Three joints of the toy arm need a shaft from side to side: the lifting gear, the shoulder and the elbow. One design should do for all three.

Take the arm's middle plane as datum. In the tower the shaft turns straight in two frames, each 9.8 mm thick, with mid-planes 35 mm to either side and 7.2 mm round holes. Between them sit a gear that must turn with the shaft, and links 9.8 mm thick on a 10 mm grid. Small locks keep everything in place along the shaft. A lock takes 5 mm of length and may be wanted on either side of any link, also just outside the frames. The hubs of gear and lock will be made to suit your section.

In the tower the shaft may reach 55 mm to either side; at the elbow its ends are free. Against a stop it sees about 50 N across it near mid-span, for a moment. It's pushed through by a child. 150,000 a year.

A cross section answers most of this: it drives a hub without a key, and its four edges run in a round hole. The arms are 2.4 mm wide on a 7.0 mm circle, which leaves 0.2 mm of play in the frames. At 100 mm long, the shaft has room for a lock outside each frame.

Notches 1.1 mm wide, cut down to 6.2 mm across, repeat every 5 mm from 2.5 mm inside the end. A lock can therefore stand against either face of any link on the grid. The ends are tapered to find the holes.

It is moulded in acetal in two plain halves, as the cross has no undercut. Bending is the tight point: 50 N at the middle of a 70 mm span gives 875 N mm, about 52 MPa at a notch. Acetal yields at roughly 65 MPa, so this is acceptable only because the load is brief.

CAD program (build123d, mm):

```python
"""Axle 100. It runs along z from one end at z = 0; in the tower the arm's middle plane is at z = 50."""

import functools
from build123d import *

PITCH = 10
HOLE = 7.2  # a plain bore, at its waist
PLAY = 0.2
JOURNAL = HOLE - PLAY
AXLE_ARM = 2.4
NOTCH, NOTCH_WIDTH, NOTCH_STEP = JOURNAL - 0.8, 1.1, PITCH // 2  # the axles' notches for the locks


def profile(*points):
    """A half section (radius, height) to revolve about z."""
    with BuildSketch(Plane.XZ) as section:
        Polygon(*points, align=None)
    return section.sketch


@functools.cache
def cross(arm, d):
    with BuildSketch() as section:
        Rectangle(d + 1, arm)
        Rectangle(arm, d + 1)
        Circle(d / 2, mode=Mode.INTERSECT)
    return section.sketch


length = 100

r, out, w = JOURNAL / 2, JOURNAL / 2 + 0.3, NOTCH_WIDTH / 2
notches = [(x, z + NOTCH_STEP / 2 + dz) for z in range(0, length, NOTCH_STEP) for x, dz in ((out, -w - 0.05), (NOTCH / 2, -w), (NOTCH / 2, w), (out, w + 0.05))]
with BuildPart() as shaft:
    extrude(cross(AXLE_ARM, JOURNAL), length)
    revolve(profile((0, 0), (r - 0.5, 0), (out, 1.2), *notches, (out, length - 1.2), (r - 0.5, length), (0, length)), Axis.Z, mode=Mode.INTERSECT)

result = shaft.part
```
